- Guide for a small sprung slider that keeps a bundle of leads taut. The slider travels 133 mm.
- The slider is 26 mm long, printed, with a hexagon bore of 7.4 mm across flats. It must not roll about its line of travel.
- The leads pull on it with up to 16 N, 20 mm above the rod.
- A coil spring of 11.4 mm inside diameter lies round the rod.
- The printed tray has a 4 mm wall at each end. One has a hexagon opening of 7.3 mm. The other, with a 4.3 mm hole, has its inner face 200 mm from the outer face of the first.
- The rod goes in from the hexagon end, after slider and spring.
- One a year, used indoors.

The slider may not roll, so the rod is hexagon bar, 7 mm across flats. It has 0.4 mm of play in the slider and 0.3 in the tray. The tray's opening keeps the rod itself from turning, so one screw can hold it.

The pull above the rod tips the slider with 16 × 20 = 320 N mm. Even if one section took all of it, the bar's 36 mm³ would see 9 MPa. Stiffness and strength are no issue. I choose 303 stainless because it machines easily and gives a printed bore a clean, rust-free surface.

It is sawn to 200 mm, so one end butts against the far wall and the other finishes flush with the tray. Both ends are chamfered, which helps it through slider and spring, and tapped M4, 9 mm deep. The far end takes the screw, and either end can go in first.

CAD program (CadQuery, mm):

```python
"""Slider rod."""

import math

import cadquery as cq

M4_THREAD = 4
HEX = 7
M4_CORE = 3.3
SHAFT_TAP = 9
TAP_RUNOUT = 1.1
TAKE_UP_ENDS = (-194, 10)
TAKE_UP_SEAT = 6


def hexagon(flats):
    corner = flats / math.sqrt(3)
    points = [
        (corner, 0),
        (corner / 2, flats / 2),
        (-corner / 2, flats / 2),
        (-corner, 0),
        (-corner / 2, -flats / 2),
        (corner / 2, -flats / 2),
    ]
    return cq.Workplane("XY").polyline(points).close()


length = TAKE_UP_SEAT - TAKE_UP_ENDS[0]

turned = (
    cq.Workplane("XZ")
    .polyline([(0, 0), (HEX / 2 - 0.2, 0), (HEX / 2 + 1, 1.2), (HEX / 2 + 1, length - 1.2), (HEX / 2 - 0.2, length), (0, length)])
    .close()
    .revolve(360, (0, 0, 0), (0, 1, 0))
)
shaft = hexagon(HEX).extrude(length).intersect(turned)

for diameter, depth in ((M4_THREAD, SHAFT_TAP), (M4_CORE, SHAFT_TAP + TAP_RUNOUT)):
    for end in ("<Z", ">Z"):
        shaft = shaft.faces(end).workplane(origin=(0, 0, 0)).hole(diameter, depth)

result = shaft
```
